A trim band hides the seam between tub and top shell on the right side of a bench instrument and wraps the tub's front corner; it carries no working load, is wiped with 70% ethanol, must not feed a fire, and 3,000 are needed a year. In mm forward of the rear face, out from the centre plane and up from the bench, the seam lies 122 high as far as 360 forward and falls to 97 at 405, and the tub's wall has 6.3 holes at 50, 170 and 285 forward, 115 high, with flat seats inside at 155.3 out, and at 350 forward, 70 high, with its seat at 151.2. The top shell, 159 out at the seam where that is 122 high and 160.3 out where it has fallen to 97, must lift off with the band in place; the front air intake ends 138 out at height 17 and 150 out at 96.5, and nothing may stand beyond 185 out.

Since the top shell must come off while the band stays, the band is fixed to the tub alone. Above the seam its inner face starts just outside 159 mm, and just outside 160.3 mm at the low front end, so the shell slides up past it.

It is an injection moulding in flame-retardant PC-ABS with a 2.2 mm wall. The outside is crowned by about 5 mm, which stiffens a long, thin strip.

Four 6 mm bosses pass through the tub's 6.3 mm holes and locate the band. They end 0.2 mm short of the seats inside, so a screw head there clamps the tub's wall and does not just bottom on the boss. Each boss has a 2.5 mm core for a 3 mm thread-forming screw, and no screw shows outside.

At the front corner the band widens downward and stops about 0.5 mm from the intake. At the rear it turns the corner and ends 135 mm from the centre plane. A shallow groove crosses the front corner.

The part in CadQuery (millimetres):

```python
"""Right band.

x runs out from the centre plane and z up from the bench. y runs rearward, with
the rear face at y = 230, so a place's distance forward of that face is 230 - y.
"""

from math import radians, tan
import cadquery as cq

FAR = 320


def slope(degrees):
    return tan(radians(degrees))


SKIN = 2.5
HALF, REAR, FLOOR, SEAM = 159, 230, 11, 122
CHIN_TOP, CHIN_RAKE, CHIN_VEE = (0, -224, 89), 38, 7.5
SEAM_LINE = [(-FAR, 37), (-215, 97), (-175, 97), (-130, SEAM), (FAR, SEAM)]
BAND_UPPER, BAND_LOWER = [(250, 135), (-120, 147), (-192, 97), (-245, 91)], [(290, 104), (-28, 105), (-165, -4)]
BAND_LIP = [(138.5, 17), (154, 120)]
BAND_SCREWS = [(155.3, y, 115) for y in (-55, 60, 180)] + [(151.2, -120, 70)]
CHIN = (slope(CHIN_VEE), -1, -slope(CHIN_RAKE))


def beside(line, z):
    """The area between a line and the height z."""
    return [*line, (line[-1][0], z), (line[0][0], z)]


def trim(body, origin, normal, proud=0):
    """Cut away all that lies beyond a plane."""
    plane = cq.Plane(origin, (-normal[1], normal[0], 0), normal)
    return body.cut(cq.Workplane(plane).workplane(offset=proud).rect(4 * FAR, 4 * FAR).extrude(2 * FAR))


def fillet_at(body, radius, *points):
    """Fillet the edges that lie nearest to the points."""
    edges = [min(body.edges().vals(), key=lambda e: e.distance(cq.Vertex.makeVertex(*p))) for p in points]
    return body.newObject(edges).fillet(radius)


def fillet_polyline(points, radius):
    """An open line with rounded corners."""
    points = [cq.Vector(*p) for p in points]
    line = cq.Workplane("XY").moveTo(points[0].x, points[0].y)
    for before, corner, after in zip(points, points[1:], points[2:]):
        way_in, way_out = (corner - before).normalized(), (after - corner).normalized()
        reach = radius * tan(way_in.getAngle(way_out) / 2)
        start, end = corner - way_in * reach, corner + way_out * reach
        line = line.lineTo(start.x, start.y).tangentArcPoint((end.x, end.y), relative=False)
    return line.lineTo(points[-1].x, points[-1].y).wire().val()


def tub_form():
    """The right half of the tub."""
    body = (
        cq.Workplane("XZ")
        .moveTo(143, 0)
        .threePointArc((154, 60), (HALF, SEAM + 2))
        .lineTo(0, SEAM + 2)
        .lineTo(0, 0)
        .close()
        .extrude(FAR, both=True)
    )
    body = body.intersect(
        cq.Workplane("YZ")
        .polyline([(-FAR, FLOOR), (REAR - 2, FLOOR), (REAR, SEAM + 3), (-FAR, SEAM + 3)])
        .close()
        .extrude(FAR)
    )
    body = trim(body, CHIN_TOP, CHIN)
    body = fillet_at(body, 28, (70, -155, FLOOR))
    body = fillet_at(body, 9, (154, REAR, 60))
    return fillet_at(body, 4.5, (145, 0, FLOOR))


def band_form(inset=0):
    upper = fillet_polyline(BAND_UPPER, 55)
    lower = fillet_polyline(BAND_LOWER, 100)

    def section(t):
        (y1, z1, _), (y0, z0, _) = upper.positionAt(t).toTuple(), lower.positionAt(t).toTuple()
        up, inward = cq.Vector(0, y1 - y0, z1 - z0).normalized(), cq.Vector(-40, 0, 0)
        a = cq.Vector(HALF + 1.2 + 1.5 * t ** 4 - inset, y1, z1) - up * inset
        b = cq.Vector(HALF + 1.2 - (SEAM - z0) ** 2 / 900 - inset, y0, z0) + up * inset
        back = [b, b + inward - up, a + inward + up, a]
        bulge = (a + b) * 0.5 + cq.Vector(4.6 + 1.8 * t ** 2, 0, 0)
        return cq.Wire.assembleEdges(
            [cq.Edge.makeThreePointArc(a, bulge, b)] + [cq.Edge.makeLine(p, q) for p, q in zip(back, back[1:])]
        )

    proud = SKIN - 1.6 * inset
    body = cq.Workplane(obj=cq.Solid.makeLoft([section(k / 28) for k in range(29)]))
    body = trim(body, CHIN_TOP, CHIN, proud)
    body = trim(body, (150, REAR + proud, 0), (slope(1), 1, 0))
    return fillet_at(body, 9 - inset, (166, REAR, 120), (164, -182, 55))


def shell_way():
    """The room through which the top shell lifts off."""
    x, y = HALF + 0.08, REAR + 0.08
    room = (
        cq.Workplane("XY")
        .polyline([(100, -215), (x + 1.3, -215), (x + 1.3, SEAM_LINE[2][0]), (x, SEAM_LINE[3][0]), (x, y), (100, y)])
        .close()
        .extrude(FAR)
        .edges("|Z").edges(">Y").edges(">X")
        .fillet(9)
    )
    above = cq.Workplane("YZ").polyline(beside([(u, z - 0.3) for u, z in SEAM_LINE], FAR)).close().extrude(FAR)
    return room.intersect(above)


def cap_seam(width=1.2):
    """A strip along an arc, with square ends."""
    points = [cq.Vector(*p) for p in ((-172, 102), (-140, 68), (-124, 34))]
    arc = cq.Edge.makeThreePointArc(*points)
    centre = arc.arcCenter()

    def side(shift):
        moved = [p + (p - centre).normalized() * shift for p in points]
        return [(p.x, p.y) for p in moved]

    outer, inner = side(width / 2), side(-width / 2)
    return (
        cq.Workplane("YZ", origin=(140, 0, 0))
        .moveTo(*outer[0])
        .threePointArc(outer[1], outer[2])
        .lineTo(*inner[2])
        .threePointArc(inner[1], inner[0])
        .close()
        .extrude(40)
    )


def screw_pins(d, draft, inset):
    """Tapered pins at the band's screws, ending under its skin."""
    pins = cq.Workplane("XY")
    for x, y, z in BAND_SCREWS:
        length = HALF + 10 - (x + 0.2)
        pin = cq.Solid.makeCone(
            d / 2, d / 2 - length * slope(draft), length, cq.Vector(x + 0.2, y, z), cq.Vector(1, 0, 0)
        )
        pins = pins.add(pin)
    return cq.Workplane(obj=cq.Compound.makeCompound(pins.vals())).intersect(band_form(inset))


def make_right_band():
    band = band_form()
    band = band.cut(cap_seam().cut(band_form(0.6)))  # shallow groove across the front corner
    band = band.cut(band_form(2.2)).cut(tub_form()).cut(shell_way())
    # bosses that pass through the tub's wall
    band = band.union(screw_pins(6, -0.6, 1.1)).cut(screw_pins(2.5, 0.6, 1.4))
    band = band.cut(
        cq.Workplane("XY")
        .polyline([(0, 0), (135, 0), (135, 200), (152, 200), (152, REAR + 0.02), (135, REAR + 0.25), (135, FAR), (0, FAR)])
        .close()
        .extrude(FAR)
    )
    return band.cut(
        cq.Workplane("XZ")
        .polyline([(0, 0), (FAR, 0), (FAR, 21), *BAND_LIP, (0, 120)])
        .close()
        .extrude(FAR)
    )


result = make_right_band()
```
